Three M12 × 1 proximity switches watch a flag that hangs from a lift platform, and this part holds them. Take the flag's near face, the line of the two limit switches and the base plate's top as zero. The switches point at the flag from 2 mm away. Two are on that line, 47 and 124 mm up, and the third is 24 mm to one side, 55.5 mm up. Each must be adjustable in height by about 3 mm, since the two limit switches have to trip 0.5 mm beyond the ends of the stroke. Barrels are 44 mm long, and their lock nuts are 17 mm across flats and 4 mm thick. The base has two M5 threads, 46 mm behind the flag and 13 mm to each side. Loads are only the switches' weight and vibration; 200 a year.

An angle does it: a foot on the base and a wall that the barrels pass through. It is laser-cut from 3 mm S235 with its slots, bent once and zinc plated.

The wall's front face stands 26 mm behind the flag. A barrel set 2 mm from the flag then has 24 mm in front of the wall and 17 mm behind it, room for a nut on each side.

Each switch has an upright slot, 12.5 mm wide, with 6 mm between its end centres. That gives 3 mm of adjustment up and down, and the two nuts lock it.

The wall is 42 mm wide and 138 mm high. The third switch lies outside that width, so an ear 34 mm high grows 16 mm from the side there and leaves 6.75 mm of metal outside its slot. Widening the whole wall would do nothing for the other two. The foot is 32 mm long and runs away from the flag.

The model, in FreeCAD:

```python
"""Switch bracket. Each switch is set in its slot, between two nuts.

y = 0 is the wall's front face, 26 behind the flag's near face, and +y points to the flag. z = 0 is the base plate's top;
SWITCH_Z, SWITCH_HEIGHTS and LOWERED_AT give heights from the floor, which is BASE_Z lower.
"""

import math

import FreeCAD as App
import Part
from FreeCAD import Vector

CLEARANCE, BASE_T = 20, 8
BASE_Z = CLEARANCE + BASE_T
STROKE = 60
TRIP = 0.5
SWITCH_Z = 75
SWITCH_SLOT = 6
PADDLE_H = 16
SWITCH_HEIGHTS = (SWITCH_Z, SWITCH_Z + STROKE + PADDLE_H + 2 * TRIP)
STEM_X, LOWERED, SWITCH_EAR = (-31, -17), 8, (26, 34)
LOWERED_AT = (sum(STEM_X) / 2, SWITCH_Z + TRIP + LOWERED)
SWITCH_SPOTS = [*[(0, z) for z in SWITCH_HEIGHTS], LOWERED_AT]
SWITCH_FOOT_HOLES = [(-13, -20), (13, -20)]
BRACKET_T = 3
CLEAR = {3: 3.4, 4: 4.5, 5: 5.5, 6: 6.6, 8: 9, 10: 11}


def holes(piece, places, d, depth):
    """Holes from each place down into the piece."""
    return piece.cut([Part.makeCylinder(d / 2, depth, p, Vector(0, 0, -1)) for p in places])


def bent(foot, height, t, r, x):
    """The section of a bent strip at x: t thick, with inside radius r."""
    c = r + t
    s = math.sqrt(0.5)

    def at(y, z):
        return Vector(x, y, z)

    def corner(radius):
        return at(-c + radius * s, c - radius * s)

    edges = [
        Part.LineSegment(at(-foot, 0), at(-c, 0)),
        Part.Arc(at(-c, 0), corner(r + t), at(0, c)),
        Part.LineSegment(at(0, c), at(0, height)),
        Part.LineSegment(at(0, height), at(-t, height)),
        Part.LineSegment(at(-t, height), at(-t, c)),
        Part.Arc(at(-t, c), corner(r), at(-c, t)),
        Part.LineSegment(at(-c, t), at(-foot, t)),
        Part.LineSegment(at(-foot, t), at(-foot, 0)),
    ]
    return Part.Face(Part.Wire([e.toShape() for e in edges]))


def slot(x, z, separation, width, depth):
    """An upright slot through the wall, from y = 0 back."""
    r, h = width / 2, separation / 2
    edges = [
        Part.LineSegment(Vector(x + r, 0, z - h), Vector(x + r, 0, z + h)),
        Part.Arc(Vector(x + r, 0, z + h), Vector(x, 0, z + h + r), Vector(x - r, 0, z + h)),
        Part.LineSegment(Vector(x - r, 0, z + h), Vector(x - r, 0, z - h)),
        Part.Arc(Vector(x - r, 0, z - h), Vector(x, 0, z - h - r), Vector(x + r, 0, z - h)),
    ]
    return Part.Face(Part.Wire([e.toShape() for e in edges])).extrude(Vector(0, -depth, 0))


bracket = bent(32, SWITCH_HEIGHTS[1] + 14 - BASE_Z, BRACKET_T, BRACKET_T, -21).extrude(Vector(42, 0, 0))

ear_w, ear_h = SWITCH_EAR
ear = Part.makeBox(
    ear_w, BRACKET_T, ear_h,
    Vector(LOWERED_AT[0] - ear_w / 2, -BRACKET_T, LOWERED_AT[1] - BASE_Z - ear_h / 2),
)
ear = ear.makeFillet(2, [e for e in ear.Edges if e.BoundBox.YLength > BRACKET_T / 2])
bracket = bracket.fuse(ear).removeSplitter()

bracket = bracket.cut([slot(x, z - BASE_Z, SWITCH_SLOT, 12.5, BRACKET_T) for x, z in SWITCH_SPOTS])
bracket = holes(bracket, [Vector(x, y, BRACKET_T) for x, y in SWITCH_FOOT_HOLES], CLEAR[5], BRACKET_T)

result = bracket.removeSplitter()
Part.show(result)
```
